- Joins one leg of a pool robot's folding handle to a clamp on the robot's side.
- Datum: clamp bolt's axis at the face of the slot guide; outward and up are positive.
- Clamp: M6 bolt with a 22 mm knob outside. Two lugs round the bolt, together 15.2 x 6.5 mm, stand 9 mm out of the slot and must keep the bracket upright.
- Handle pin: 12 mm, 30 mm above the bolt, in a gap from 9 to 19.3 mm out. The leg's round end has 17 mm radius and starts 5 mm out.
- The handle folds 90° to the rear. Upright, it stops against a face 8 mm in front of the pin's axis, below it, and a dog right above the pin, at 11 to 14 mm radius. Folded, it stops against a face 8 mm behind the axis, below it.
- The handle may stand 5.4° askew, and the pin then shifts 1.7 mm lengthwise.
- Loads: 100 N upward; 5 N m against the upright stop.
- Wet, sunlit; 20,000 a year.

The skewed handle decides the tongue that enters the leg. Its bore is 12.3 mm at a waist and opens by 6.5° both ways, and its faces fall away from an upright ridge. At 7.7 mm thick in a 10.3 mm gap, it has room for the 1.7 mm shift.

The 5 N m at the stop is taken by two contacts: the tongue's 16 mm wide neck below the pin, and a small dog on top. They lie about 25 mm apart, so each bears 200 N and the pin is spared. The neck flares into the ring to carry this.

Below, a closed socket reaches back to the slot guide and takes the lugs over their whole exposed length with little play. The body is cut low at the rear, where the leg folds over it.

Acetal slides well on the pin and is tough at the stops. It must be a UV-stabilised grade, as plain acetal turns brittle in the sun. The back is hollow with a rib, which keeps the sections even for a two-plate mould.

The model, in build123d:

```python
"""Near bracket. Its tongue is thinner than the gap in the leg, and floats along the pin.
The origin is on the floor under the robot's middle: the brief's datum lies at (0, -177, 217), outward is -Y, up is +Z and the front is +X. The bracket is drawn on the +Y side, then mirrored."""

import math
from build123d import *

DRAFT = 0.6
SEAM = 0.3
PLAY = 0.15
PIVOT_Z = 247
EYE_R = 17
EYE_SEAM_Y = 196
EYE_FLOOR_Y = 186
PIVOT_D = 12
TONGUE = 8
TONGUE_D = 21
TONGUE_PLAY = 0.45
TONGUE_FLARE, EYE_COVE = ((TONGUE, PIVOT_Z - 8.5, 10), (9.9, PIVOT_Z - 3)), 2.5  # from the neck into the ring, and round the eye's floor
DOG_R = 13.3
TONGUE_DOG = 4
WAIST_Y, SKEW, TONGUE_FLOAT = 190.4, 6.5, 1.7  # the brackets set fully apart turn the handle by 5.4 degrees, and stand 1.7 further apart
KNOB_Z = 217
BRACKET_R, BRACKET_ROUND, BRACKET_Y, BRACKET_FACE_Y, GUIDE_Y = 15, 3, 181, EYE_SEAM_Y + SEAM - TONGUE_PLAY, (172.8, 177)
SLOT_WIDTH = 6.8
SLIDER_KEY = 7.6
KEY_ROUND = 2
KEY_SOCKET = 13.5
BOLT_D = 6
Y = Vector(0, 1, 0)
Z = Vector(0, 0, 1)


def tan(degrees):
    return math.tan(math.radians(degrees))


def spot(axis, level, u, v):
    """A point of a sketch that lies square to an axis: (y, z) for "x", (x, z) for "y", (x, y) for "z"."""
    return Vector({"x": (level, u, v), "y": (u, level, v), "z": (u, v, level)}[axis])


def outline(axis, level, corners, inset=0.0):
    """A closed wire through corners (u, v) or (u, v, radius), drawn in by inset."""
    flat = [Vector(c[0], c[1]) for c in corners]
    hand = math.copysign(1, sum(a.cross(b).Z for a, b in zip(flat, flat[1:] + flat[:1])))
    runs = []
    for k, here in enumerate(flat):
        come, go = (here - flat[k - 1]).normalized(), (flat[(k + 1) % len(flat)] - here).normalized()
        here = here + Z.cross(come + go) * (hand * inset / (1 + come.dot(go)))
        if len(corners[k]) == 2:
            runs.append([here])
            continue
        radius = max(corners[k][2] - inset * math.copysign(1, hand * come.cross(go).Z), 0.2)
        half = math.acos(come.dot(go)) / 2
        runs.append([here - come * radius * math.tan(half), here + (go - come).normalized() * radius * (1 / math.cos(half) - 1), here + go * radius * math.tan(half)])
    runs = [[spot(axis, level, p.X, p.Y) for p in run] for run in runs]
    edges = []
    for run, after in zip(runs, runs[1:] + runs[:1]):
        edges += [Edge.make_three_point_arc(*run)] if len(run) == 3 else []
        edges.append(Edge.make_line(run[-1], after[0]))
    return Wire(edges)


def box(u0, u1, v0, v1, *radius):
    return [(u0, v0, *radius), (u1, v0, *radius), (u1, v1, *radius), (u0, v1, *radius)]


def both_ways(half):
    """The corners of an outline that is symmetric about u = 0, from those of its right half."""
    return [*half, *((-c[0], *c[1:]) for c in reversed(half) if c[0])]


def slab(axis, start, end, corners, draft=0.0, inset=0.0):
    """An outline extruded along an axis; with draft it narrows toward the end."""
    first = outline(axis, start, corners, inset)
    if not draft:
        return Solid.extrude(Face(first), spot(axis, end - start, 0, 0))
    return Solid.make_loft([first, outline(axis, end, corners, inset + abs(end - start) * tan(draft))], ruled=True)


def turned(profile, at=(0, 0, 0), way=Z):
    """A profile of (radius, height) corners, revolved about the axis through at."""
    return Plane(at, z_dir=way).location * Solid.revolve(Face(outline("y", 0, profile)), 360, Axis.Z)


def peg(at, way, diameter, length, draft=DRAFT):
    """A boss, pin or cored hole that narrows from its root."""
    return turned([(0, 0), (diameter / 2, 0), (diameter / 2 - length * tan(draft), length), (0, length)], at, way)


def handle_bracket(front):
    """Carries the pivot 30 above the knob; it is cut low at the rear, where the leg folds over it. A closed socket takes the slider's lugs right up to the slot.
    The tongue's bore and neck fall away from a waist, and its faces from an upright ridge, so that the handle can stand askew."""
    r, back, bore = BRACKET_R, EYE_FLOOR_Y + TONGUE_PLAY, PIVOT_D / 2 + PLAY
    a, b, floor = r - 2.8, TONGUE - 2.8, BRACKET_FACE_Y - 3.8
    hollow = [(-a, KNOB_Z - a, 12), (a, KNOB_Z - a, 12), (a, KNOB_Z + 14.6, 1), (b, KNOB_Z + 10.2), (b, PIVOT_Z - 4), (-b, PIVOT_Z - 4), (-b, KNOB_Z + 10), (-a, KNOB_Z + 10, 6)]
    socket = box(-SLIDER_KEY - 0.05, SLIDER_KEY + 0.05, KNOB_Z - SLOT_WIDTH / 2 + 0.1, KNOB_Z + SLOT_WIDTH / 2 - 0.1, KEY_ROUND)
    tongue = [peg((0, WAIST_Y, PIVOT_Z), Y * (y - WAIST_Y), TONGUE_D, abs(y - WAIST_Y)) + slab("y", WAIST_Y, y, both_ways([(TONGUE, KNOB_Z), *TONGUE_FLARE]), SKEW) for y in (back, front)]
    swept = turned([(0, back), (DOG_R - 0.05, back, EYE_COVE), (DOG_R, WAIST_Y), (DOG_R - 0.1, front), (0, front)], (0, 0, PIVOT_Z), Y)
    tongue += [swept & slab("y", WAIST_Y, y, box(0, TONGUE_DOG, PIVOT_Z, PIVOT_Z + r), SKEW) for y in (back, front)]
    ridged = slab("z", KNOB_Z - 1, PIVOT_Z + r, both_ways([(0, back + 0.02), (r, back + r * tan(SKEW)), (r, front - r * tan(SKEW)), (0, front - 0.02)]))
    flank = [(bore + abs(y - WAIST_Y) * tan(SKEW), y) for y in (back - 1, WAIST_Y, front + 1)]
    with BuildPart() as bracket:
        add(slab("y", BRACKET_Y, BRACKET_FACE_Y, box(-r, r, KNOB_Z - r, PIVOT_Z + r, r - 0.1), DRAFT))
        fillet(bracket.faces().sort_by(Axis.Y)[-1].edges(), BRACKET_ROUND)
        add(slab("y", BRACKET_Y, BRACKET_FACE_Y, [(-r - 2, KNOB_Z - r - 2), (r + 2, KNOB_Z - r - 2), (r + 2, PIVOT_Z - 14), (0, PIVOT_Z - 14), (0, KNOB_Z + r - 2), (-r - 2, KNOB_Z + r - 3)], DRAFT), mode=Mode.INTERSECT)
        add(peg((0, 200, PIVOT_Z), -Y, 2 * EYE_R + 2.4, 22), mode=Mode.SUBTRACT)
        add([half & ridged for half in tongue])
        add(slab("y", BRACKET_Y - 1, floor, hollow, 1) - peg((0, BRACKET_FACE_Y, PIVOT_Z), -Y, TONGUE_D - 0.6, 20), mode=Mode.SUBTRACT)
        add(slab("y", GUIDE_Y[1], floor + 1, box(-SLIDER_KEY - 2.7, SLIDER_KEY + 2.7, KNOB_Z - KEY_SOCKET / 2, KNOB_Z + KEY_SOCKET / 2, 5), -0.53))
        add(slab("y", BRACKET_Y + 0.5, floor + 1, box(-a - 1, a + 1, KNOB_Z - 1.2, KNOB_Z + 1.2), -0.53))
        add([slab("y", floor, GUIDE_Y[1] - 1, socket, -0.53, 0.14), peg((0, floor - 1, KNOB_Z), Y, BOLT_D + 0.3, 6, -0.53)], mode=Mode.SUBTRACT)
        add(turned([(0, back - 1), *flank, (0, front + 1)], (0, 0, PIVOT_Z), Y), mode=Mode.SUBTRACT)
    return bracket.part


with BuildPart() as bracket:
    add(handle_bracket(BRACKET_FACE_Y - TONGUE_FLOAT))
    mirror(about=Plane.XZ, mode=Mode.REPLACE)

result = bracket.part
```
